Where a 16 mm piston rod leaves a gripper's cylinder, this bush closes the pressure side, supports the rod and keeps dust out. All depths run from the floor of its seat: the seat is 38 mm across for 9.6 mm, then widens and opens to 40 mm at 10.5 mm, and air enters from the side 13.5 mm up; an M5 set screw centred 3.5 mm up reaches to 16.8 mm from the axis, and the piston's rubber disc, 26 mm outside, must be stopped 13.2 mm up. It holds a 16 × 22 × 4 mm rod seal with a wiper lip, a split 16 × 19 × 3.9 mm liner and a 35.5 × 1.5 mm O-ring, under 8 bar and a stopping push of 1,005 N towards the floor; production is 1,600 a year.

Pressure and the piston's stop both push the bush onto its floor, so the set screw only has to resist the rod's drag. It enters a groove 5.2 mm wide with a 33.6 mm root.

The rod never touches the bush itself, whose throat is 16.5 mm, so plain 6061-T6 will do. The outside and the grooves for seal and liner are turned in one chucking and therefore run true to each other.

From the outside in come wiper, seal and liner, so the liner works in clean grease. The seal's groove starts 2.3 mm from the floor and the liner's at 8 mm. The O-ring's groove, 35.6 mm at its root, squeezes the cord by 20%.

The full diameter ends at 10.5 mm. From there a 30 mm nose rises to 13.2 mm and stops the disc, while the ring of space around it stays open to the air inlet. The opening stroke can therefore start from rest.

The part in CadQuery (millimetres):

```python
"""Rod bush. Closes the rod chamber. Origin: the face on the bore's floor."""

import cadquery as cq

STROKE = 60  # each jaw
BREAK = 0.4  # broken edges and lead-ins
SLIP = 0.06  # off the diameter of what is pushed into a seat
CORD_DEPTH = 1.2
CORD_GROOVE = 2
WIDTH = 106
LANE_Y = 26
BUSH_D, BUSH_X, BORE_FLOOR_X = 38, -3, -13.5
LOCK_X, LOCK_UNDER = -10, 0.2  # set screw of the rod bush
LOCK_L = 10
PISTON_X = 64.5  # face toward the rod, open
HOLDER_H = 4
DAMPER_T = 2
DAMPER_RECESS = 1.2
HOLDER_X = PISTON_X - HOLDER_H
ROD = 16
BUSH_L = HOLDER_X + DAMPER_RECESS - DAMPER_T - STROKE - BORE_FLOOR_X  # its nose ends the closing stroke
BUSH_LAND, NOSE_D, BUSH_RING_Z = BUSH_X - BORE_FLOOR_X, 30, 7.1
LOCK_GROOVE_W = 5.2
LOCK_ROOT_D = 2 * (WIDTH / 2 - LANE_Y - LOCK_UNDER - LOCK_L)
ROD_SEAL_D = 22
ROD_SEAL_Z = 2.3
ROD_SEAL_GROOVE_W = 4.5
BUSH_LIP_D = 19
LINER_D = 19
LINER_Z, LINER_GROOVE_W, BUSH_THROAT = 8, 4, 16.5


def ring(outer, inner, z, height):
    """A plain ring or groove."""
    return cq.Workplane("XY", origin=(0, 0, z)).circle(outer / 2).circle(inner / 2).extrude(height)


d = BUSH_D - SLIP
bush = (
    cq.Workplane("XY")
    .circle(d / 2)
    .extrude(BUSH_LAND)
    .edges("%CIRCLE")
    .chamfer(BREAK)
    .faces(">Z")
    .workplane()
    .circle(NOSE_D / 2)
    .extrude(BUSH_L - BUSH_LAND)
    .faces(">Z")
    .workplane()
    .hole(BUSH_THROAT)
    .faces(">Z")
    .edges()
    .chamfer(BREAK)
    .faces("<Z")
    .workplane()
    .hole(BUSH_LIP_D, ROD_SEAL_Z)
    .faces("<Z")
    .edges(cq.selectors.RadiusNthSelector(0))
    .chamfer(BREAK)
)

result = (
    bush.cut(ring(BUSH_D, LOCK_ROOT_D, LOCK_X - BORE_FLOOR_X - LOCK_GROOVE_W / 2, LOCK_GROOVE_W))
    .cut(ring(BUSH_D, BUSH_D - 2 * CORD_DEPTH, BUSH_RING_Z, CORD_GROOVE))
    .cut(ring(ROD_SEAL_D, ROD, ROD_SEAL_Z, ROD_SEAL_GROOVE_W))
    .cut(ring(LINER_D, ROD, LINER_Z, LINER_GROOVE_W))
)
```
